Subject: drive axle for a toy robot's foot. One axle per foot, 400,000 a year.

It carries a road wheel on one end and the last gear near the other. Positions along the axle, from the foot's middle plane:
- Wheel: blind bore 1.94 mm, from 5 mm back to −2.2 mm. It is pushed on until the axle bottoms.
- Bearings: two plain bores of 2.15 mm, from 5.3 to 9.3 mm and from 15.5 to 17.3 mm.
- Gear: bore 1.94 mm, from 10 to 12.5 mm. It is pressed on from the far end and must stop at exactly 10 mm without a gauge.

The far end must be reachable from outside the second bearing, so that it can be backed while the wheel goes on.

A child leaning on the robot puts 24 N on the tyre, whose middle is at −0.6 mm. The stalled motor gives 105 mN m. Dry rooms, greased bearings.

The gear needs a stop that costs nothing at the bench. A collar 3.6 mm across and 0.6 mm thick, upset in one blow on the wire, gives it one: its face lies at 10 mm, and its other side stands 0.1 mm off the bearing. Turning the axle from thicker bar would waste most of the steel, so it is cold headed from C10C wire, then nickel plated.

The 2 mm shaft fits both bearings with 0.15 mm of play. The tyre's load acts 5.9 mm outside the first one: 24 N × 5.9 mm / 0.785 mm³ = 180 MPa, below the roughly 300 MPa at which drawn wire yields.

The wire is knurled under wheel and gear. At stall the gear's seat carries 105 N at 1 mm radius over 15.7 mm², about 7 MPa in shear.

The length of 20 mm leaves the far end 0.5 mm proud of its bearing, for the press to back. Both ends are chamfered by 0.3 mm to start in the bores.

The model, in CadQuery:

```python
"""Axle, along z from its wheel end. z = 0 lies at −2.2 mm from the foot's middle plane."""

import cadquery as cq

LEAD_IN = 0.3
PLANES = [(10.4, 12.4), (13.1, 15.1), (10, 12.5)]  # where each gear stage's wheel lies, from the foot's middle plane; the last one sits on this axle
PIN_D = 2
AXLE_FROM, AXLE_L, AXLE_COLLAR = -2.2, 20, (3.6, 0.6)  # the gear is pressed against the collar, the wheel until the axle bottoms in it


def axle_profile():
    r, (d, thick), seat = PIN_D / 2, AXLE_COLLAR, PLANES[2][0] - AXLE_FROM
    return [(0, 0), (r - LEAD_IN, 0), (r, LEAD_IN), (r, seat - thick), (d / 2, seat - thick), (d / 2, seat), (r, seat), (r, AXLE_L - LEAD_IN), (r - LEAD_IN, AXLE_L), (0, AXLE_L)]


result = cq.Workplane("XZ").polyline(axle_profile()).close().revolve(360, (0, 0), (0, 1))
```
